Heights start at the cylinder's end face, angles at +x. This part closes the 40 mm bore at 7 bar (O-ring 36x2), guides a 20 mm chromed rod (seal 20x26x4) and carries three levers.
- Levers: 9.9 thick, on 6x30 dowel pins at radius 25, height 20, at 90°, 210° and 330°. Their ends dip to 9. Load 500 N a pin.
- Rod collar: 23 mm, down to 5.
- Piston stop: -12.
- Air hole in the bore: 3 mm, at -10.
- Head: 68 mm bore, seat at 29.5, rim down to 10.2.
- Three M6 screws pass through on a 50 mm circle at 30°, 150° and 270°.
- Dowels, 4x12: down at radius 26, 230°; up at radius 40, 0°.
- Mounting from below: three M5 at the screws' angles and two 4 mm pins at 60° and 240°, all on a 75 mm circle.

500 a year.

Spigot, rod bore and head pilot must share one axis, so the part is turned from 7075-T6 bar. Hard anodising lets the chromed rod run directly in its bore, without a bush.

Three slots, 10 mm wide, cut the boss into forks. Their floor at 8.5 mm stays 0.5 mm below the lowest lever end. The pin holes are reamed in line through both sides of each fork and 0.02 mm under size, for a press fit. Each side holds 10 mm of pin, so the pressure is 500 / (2 × 10 × 6) = 4.2 MPa.

A 26 mm well with its floor at 3 mm leaves 2 mm under the rod's collar. The last 4 mm of the spigot narrows to 33 mm, so air from the hole at -10 can spread around it while its end still stops the piston.

The flange is 90 mm across to carry the 75 mm mounting circle. At 10 mm thick it stays 0.2 mm clear of the head's rim, so the head seats on the boss.

CAD program (CadQuery, mm):

```python
"""Rod cover. Closes the bore, guides the rod and carries the levers; the head covers its boss and traps the pins. Origin: the flange's underside."""

import math
import cadquery as cq

JAWS = 3
JAW_ANGLE = 90  # of the first lever, from +x
BOLT_ANGLE = JAW_ANGLE - 180 / JAWS  # bolts and screws lie between the levers
EDGE = 0.5  # chamfer of turned edges, and lead-in of pilots
SMALL_EDGE = 0.3
PILOT_PLAY = 0.12
PRESS = 0.02  # pins are pressed into holes that are reamed so much under size
POINT = 140  # drill point
CYL_H = 49
BORE = 40  # H9 and Ra 0.2 before anodising
FLANGE_D, FLANGE_H = 90, 10
SPIGOT_L, SPIGOT_NOSE_D, SPIGOT_NOSE_L = 12, 33, 4  # the upper port opens round the nose
BOSS_D, BOSS_H = 68, 19.5  # carries the levers and pilots the head
ROD_D = 20
WELL_D, WELL_Z = 26, 3  # room for the rod's collar, which stays 2 off its floor
FORK_W, FORK_Z = 10, 8.5  # lever slots and their floor
SPOT_D = 8  # spot face at each hinge pin
MOUNT_PCD, MOUNT_M = 75, 5  # mounting pattern, under the flange
MOUNT_PIN_ANGLES = (60, 240)  # holes on that circle, 4 H7, for the pins that locate it
COVER_CORD = 2
COVER_RING_Z = -4
RING_SQUEEZE, RING_ROOM = 0.2, 1.4  # O-ring grooves, in cords
ROD_SEAL_D = 26
ROD_GROOVE_W = 4.5
ROD_GROOVE_Z = -10
BOLT_PCD = 50
BOLT_HOLE = 6.6
DOWEL_D = 4
DOWEL_DRILL = 3.8
DOWEL_HOLE = 7
LOWER_DOWEL, UPPER_DOWEL = (26, 230), (40, 0)  # radius, angle
PIVOT_R, PIVOT_Z = 25, 69
PIN_D = 6
PIN_L = 30
BOSS_TOP = FLANGE_H + BOSS_H


def polar(r, angle, z=0):
    return (r * math.cos(math.radians(angle)), r * math.sin(math.radians(angle)), z)


def point_length(d):
    return d / 2 / math.tan(math.radians(POINT / 2))


def ring_groove(bore, cord):
    """Root diameter and width of the groove of an O-ring that seals in a bore."""
    return bore - 2 * cord * (1 - RING_SQUEEZE), cord * RING_ROOM


def dowel_hole(d):
    """The room of a hole that runs down from z = 0: a 90 degree lead-in, the reamed length, then the drilled end."""
    mouth = DOWEL_D + 2 * SMALL_EDGE
    depth = DOWEL_HOLE + 1
    outline = [
        (0, 0),
        (mouth / 2, 0),
        (d / 2, (d - mouth) / 2),
        (d / 2, -DOWEL_HOLE),
        (DOWEL_DRILL / 2, -DOWEL_HOLE),
        (DOWEL_DRILL / 2, -depth),
        (0, -depth - point_length(DOWEL_DRILL)),
    ]
    return cq.Workplane("XZ").polyline(outline).close().revolve(360, (0, 0, 0), (0, 1, 0))


spigot_d, boss_d = BORE - PILOT_PLAY, BOSS_D - PILOT_PLAY
root_d, groove_w = ring_groove(BORE, COVER_CORD)
dowel, mount_pin_hole = dowel_hole(DOWEL_D - PRESS), dowel_hole(DOWEL_D)
jaw_angles = [JAW_ANGLE + i * 360 / JAWS for i in range(JAWS)]
shoulder_z = SPIGOT_NOSE_L - SPIGOT_L

profile = [
    # spigot and its nose
    (ROD_D / 2 + EDGE, -SPIGOT_L),
    (SPIGOT_NOSE_D / 2 - EDGE, -SPIGOT_L),
    (SPIGOT_NOSE_D / 2, -SPIGOT_L + EDGE),
    (SPIGOT_NOSE_D / 2, shoulder_z),
    (spigot_d / 2 - EDGE, shoulder_z),
    (spigot_d / 2, shoulder_z + EDGE),
    # groove of the O-ring
    (spigot_d / 2, COVER_RING_Z - groove_w / 2),
    (root_d / 2, COVER_RING_Z - groove_w / 2),
    (root_d / 2, COVER_RING_Z + groove_w / 2),
    (spigot_d / 2, COVER_RING_Z + groove_w / 2),
    (spigot_d / 2, 0),
    # flange
    (FLANGE_D / 2 - EDGE, 0),
    (FLANGE_D / 2, EDGE),
    (FLANGE_D / 2, FLANGE_H - EDGE),
    (FLANGE_D / 2 - EDGE, FLANGE_H),
    # boss
    (boss_d / 2, FLANGE_H),
    (boss_d / 2, BOSS_TOP - EDGE),
    (boss_d / 2 - EDGE, BOSS_TOP),
    # well
    (WELL_D / 2 + EDGE, BOSS_TOP),
    (WELL_D / 2, BOSS_TOP - EDGE),
    (WELL_D / 2, WELL_Z),
    # rod bore and the groove of the rod packing
    (ROD_D / 2 + EDGE, WELL_Z),
    (ROD_D / 2, WELL_Z - EDGE),
    (ROD_D / 2, ROD_GROOVE_Z + ROD_GROOVE_W),
    (ROD_SEAL_D / 2, ROD_GROOVE_Z + ROD_GROOVE_W),
    (ROD_SEAL_D / 2, ROD_GROOVE_Z),
    (ROD_D / 2, ROD_GROOVE_Z),
    (ROD_D / 2, -SPIGOT_L + EDGE),
]
cover = cq.Workplane("XZ").polyline(profile).close().revolve(360, (0, 0, 0), (0, 1, 0))

# lever slots
fork = (
    cq.Workplane("XY", origin=(boss_d / 4, 0, FORK_Z))
    .slot2D(boss_d / 2 + FORK_W, FORK_W)
    .extrude(BOSS_TOP)
)
for angle in jaw_angles:
    cover = cover.cut(fork.rotate((0, 0, 0), (0, 0, 1), angle))
cover = cover.faces(">Z").edges("%LINE").chamfer(EDGE)  # lead-in for the levers

# hinge pin holes, across the slots, with their spot faces
pin_hole_d = PIN_D - PRESS
pin_mouth = PIN_D + 2 * SMALL_EDGE
pin_hole = (
    cq.Workplane("XY", origin=(PIVOT_R, 0, PIVOT_Z - CYL_H))
    .polyline([
        (0, PIN_L * 1.5),
        (SPOT_D / 2, PIN_L * 1.5),
        (SPOT_D / 2, PIN_L / 2),
        (pin_mouth / 2, PIN_L / 2),
        (pin_hole_d / 2, PIN_L / 2 - (pin_mouth - pin_hole_d) / 2),
        (pin_hole_d / 2, PIN_L / 2 - BOSS_D),
        (0, PIN_L / 2 - BOSS_D),
    ])
    .close()
    .revolve(360, (0, 0, 0), (0, 1, 0))
)
for angle in jaw_angles:
    cover = cover.cut(pin_hole.rotate((0, 0, 0), (0, 0, 1), angle))

# bolt holes, from the top of the boss
cover = (
    cover.copyWorkplane(cq.Workplane("XY", origin=(0, 0, BOSS_TOP)))
    .polarArray(BOLT_PCD / 2, BOLT_ANGLE, 360, JAWS)
    .cskHole(BOLT_HOLE, BOLT_HOLE + 2 * SMALL_EDGE, 90)
)

# mounting holes, from the flange's underside, where angles run the other way
underside = cq.Plane(origin=(0, 0, 0), xDir=(1, 0, 0), normal=(0, 0, -1))
cover = (
    cover.copyWorkplane(cq.Workplane(underside))
    .polarArray(MOUNT_PCD / 2, -BOLT_ANGLE, 360, JAWS)
    .cskHole(MOUNT_M, MOUNT_M + 2 * EDGE, 90)
)
for angle in MOUNT_PIN_ANGLES:
    cover = cover.cut(mount_pin_hole.rotate((0, 0, 0), (1, 0, 0), 180).translate(polar(MOUNT_PCD / 2, angle)))

# dowel holes
cover = cover.cut(dowel.translate(polar(*UPPER_DOWEL, FLANGE_H)))
cover = cover.cut(dowel.rotate((0, 0, 0), (1, 0, 0), 180).translate(polar(*LOWER_DOWEL)))

result = cover
```
